The customer's name goes on the barrel of a bright metal flashlight, on a separate plate. It should leave a clear field of at least 20 × 8 mm for the name, with the long side across the barrel.

The barrel has rolled ribs with crests at 20 mm radius, 2.55 mm apart. Two 2.1 mm holes are already there, 41° either side of the plate's middle, both in the same rib root. Take that root as x = 0 along the barrel; the tail cap ends 27.7 mm behind it and the switch cover begins 42.7 mm ahead.

The fixings are 2 mm semi-tubular rivets with 3.6 mm heads, 2.5 mm long under the head, rolled over inside the barrel at 19 mm radius. Leave them 1 mm to roll.

Hands rub over it daily, so no edge may lift or catch. 250,000 plates a year.

Rivet length sets the thickness. From the barrel's inside at 19 mm radius to the rib crests is 1 mm, and 1 mm is kept for rolling, so the plate may be 0.5 mm thick. I blank it from brass, curve it in a die, pierce it and lacquer it. The brass colour sets it off from the bright barrel.

It is curved to 20 mm radius and lies on the crests, six of them at its middle, so it cannot rock. It measures 31.4 mm straight across and 13.5 mm along the barrel, narrowing in shallow arcs to 8.6 mm at the ends. Corners rounded 3.6 mm leave no points for the hand. Blanking leaves a burr round the edge, so I tumble the blanks before curving them, and curve them with the burr side toward the barrel.

The rivet holes lie near the ends, where a plate would lift first, with 2.4 mm of metal beyond each. Between the rivet heads about 25 mm remains round the curve for the name.

The model, in OpenSCAD:

```openscad
// Nameplate.

$fn = 96;
FINE_FN = 360; // for the large radii

BARREL_D = 40;
CREST_R = BARREL_D / 2;
SHEET = 0.5;
RIVET_HOLE = 2.1;
PLATE_W = 31.4;
PLATE_H = 13.5;
PLATE_END_H = 8.6;
PLATE_CORNER_R = 3.6;
PLATE_RIVET_ANGLES = [-41, 41];

x = PLATE_END_H / 2;
y = PLATE_W / 2;
bulge = PLATE_H / 2 - x;
side_r = (y * y + bulge * bulge) / (2 * bulge);

// Outline with straight ends and bowed long sides
module face() {
    offset(r = PLATE_CORNER_R)
        offset(delta = -PLATE_CORNER_R)
            intersection() {
                square([2 * PLATE_H, PLATE_W], center = true);
                for_side(1);
                for_side(-1);
            }
}

module for_side(side) {
    translate([side * (PLATE_H / 2 - side_r), 0])
        circle(r = side_r, $fn = FINE_FN);
}

module barrel_sheet() {
    rotate([0, 90, 0])
        linear_extrude(height = 2 * PLATE_H, center = true)
            difference() {
                circle(r = CREST_R + SHEET, $fn = FINE_FN);
                circle(r = CREST_R, $fn = FINE_FN);
            }
}

module plate() {
    difference() {
        intersection() {
            barrel_sheet();
            linear_extrude(height = BARREL_D) face();
        }
        for (angle = PLATE_RIVET_ANGLES)
            rotate([angle, 0, 0])
                cylinder(d = RIVET_HOLE, h = BARREL_D);
    }
}

plate();
```
